- A gloved hand lifts a 6.4 kg drone battery by this part, many times a day. Allow three times the weight for a jerk: 188 N.
- It stands on a metal lid, 2 thick, with 4.5 mm holes 104 apart. Screws can come from inside the lid.
- Between the holes the lid has a channel 90 wide and 7 deep for the fingers.
- Sun, rain and spray residue; the pack gets dropped into its seat and knocked about.
- 20,000 a year.

Four fingers in a glove need about 90 mm of width and 25 mm of depth. The grip's underside is 18 mm above the lid, and the channel adds 7. Between the two posts 94.6 mm stay free.

- I mould grip and posts as one piece in PA6-GF30, which is stiff and takes self-tapping screws.
- The grip is 124 x 20 mm and 9 high, hollowed from below to walls of about 2.5 mm. This keeps the moulding free of sink marks and saves weight.
- With the pull spread along the hand, 188 N x 104 mm / 8 = 2.4 N m. On the hollow section's 90 mm³ that is 27 MPa, against roughly 100 for damp material.
- The posts are 9.4 mm across with 3.2 mm pilot holes. Screws of 4.2 x 16 mm from inside the lid bite 14 mm deep and carry 94 N each. No screw head shows outside to catch a glove. The posts' hard feet cover the lid's holes by only 2.2 mm all round; set dry, they let rain creep under them and past the screws into the pack. So I set each foot on a 2 mm bead of neutral-cure silicone round its hole before the screw is driven, and leave what squeezes out as a fillet round the foot. The silicone gets a day to cure before the pack meets water.

CAD program (build123d, mm):

```python
"""Battery handle."""

from math import radians, tan
from build123d import *

DRAFT = 1
BOTH = (1, -1)
GRIP_HALF = 52
UP = (0, 0, 1)
DOWN = (0, 0, -1)
ADD = Mode.ADD
CUT = Mode.SUBTRACT


def lean(height, angle=DRAFT):
    return height * tan(radians(angle))


def inset(points, by):
    """The corners of a polygon whose sides have moved inward."""
    ring = [Vector(p) for p in points]
    hand = 1 if sum(a.cross(b).Z for a, b in zip(ring, ring[1:] + ring[:1])) > 0 else -1
    normals = [Vector(0, 0, hand).cross(b - a).normalized() for a, b in zip(ring, ring[1:] + ring[:1])]
    moved = [p + (m + n) * (by / (1 + m.dot(n))) for p, m, n in zip(ring, normals[-1:] + normals, normals)]
    return [(p.X, p.Y) for p in moved]


def figure(z, points, r=0, plane=Plane.XY):
    """A polygon with rounded corners, z above the plane; r is one radius, or one for each corner."""
    anticlockwise = sum(a[0] * b[1] - a[1] * b[0] for a, b in zip(points, points[1:] + points[:1])) > 0
    with BuildSketch(plane.offset(z)) as outline:
        Polygon(*(points if anticlockwise else points[::-1]), align=None)
        radii = r if isinstance(r, list) else [r] * len(points)
        for radius in set(radii) - {0}:
            fillet([outline.vertices().sort_by_distance(p)[0] for p, own in zip(points, radii) if own == radius], radius)
    return outline.sketch


def pane(z, x0, x1, y0, y1, r=0, plane=Plane.XY):
    return figure(z, [(x0, y0), (x1, y0), (x1, y1), (x0, y1)], r, plane)


def stack(rows, mode=ADD, plane=Plane.XY):
    """A loft through rounded rectangles."""
    loft([pane(*row, plane=plane) for row in rows], ruled=True, mode=mode)


def prism(z0, z1, points, r=0, draft=0, mode=ADD, plane=Plane.XY):
    """A polygon drawn from z0 to z1; with draft it narrows on the way."""
    if draft:
        less = lean(abs(z1 - z0), draft)
        loft([figure(z0, points, r, plane), figure(z1, inset(points, less), r, plane)], ruled=True, mode=mode)
    else:
        extrude(figure(z0, points, r, plane), z1 - z0, dir=plane.z_dir, mode=mode)


def block(z0, z1, x0, x1, y0, y1, r=0, draft=0, mode=ADD, plane=Plane.XY):
    if draft and r:
        less = lean(abs(z1 - z0), draft)
        stack([(z0, x0, x1, y0, y1, r), (z1, x0 + less, x1 - less, y0 + less, y1 - less, r - less)], mode, plane)
    else:
        prism(z0, z1, [(x0, y0), (x1, y0), (x1, y1), (x0, y1)], r, draft, mode, plane)


def hoop(profile, at=(0, 0, 0), way=UP, mode=ADD):
    """Revolves a closed profile of (diameter, distance along the axis)."""
    seat = Plane(at, z_dir=way)
    section = Plane(at, x_dir=seat.x_dir, z_dir=-seat.y_dir)
    revolve(figure(0, [(d / 2, z) for d, z in profile], plane=section), Axis(at, way), mode=mode)


def turned(profile, at=(0, 0, 0), way=UP, mode=ADD):
    hoop([(0, profile[0][1]), *profile, (0, profile[-1][1])], at, way, mode)


def post(at, d, length, way=UP, draft=0, mode=ADD):
    turned([(d, 0), (d - 2 * lean(length, draft), length)], at, way, mode)


def bore(at, d, depth, way=UP, draft=0):
    post(at, d, depth, way, draft, CUT)


def pilot(at, d, depth, way=UP):
    """A cored hole that is d across halfway down."""
    bore(at, d + lean(depth, 0.6), depth, way, 0.6)


with BuildPart() as handle:
    block(18, 27, -GRIP_HALF - 10, GRIP_HALF + 10, -10, 10, 8, 5)
    block(18, 24.5, -GRIP_HALF - 7.5, GRIP_HALF + 7.5, -7.5, 7.5, 5.5, 5, CUT)
    for side in BOTH:
        post((side * GRIP_HALF, 0, 25), 9.4, 25, DOWN, 0.6)  # its foot is set on a bead of silicone, which keeps rain out of the lid's hole
        pilot((side * GRIP_HALF, 0, 0), 3.2, 24)

result = handle.part
```
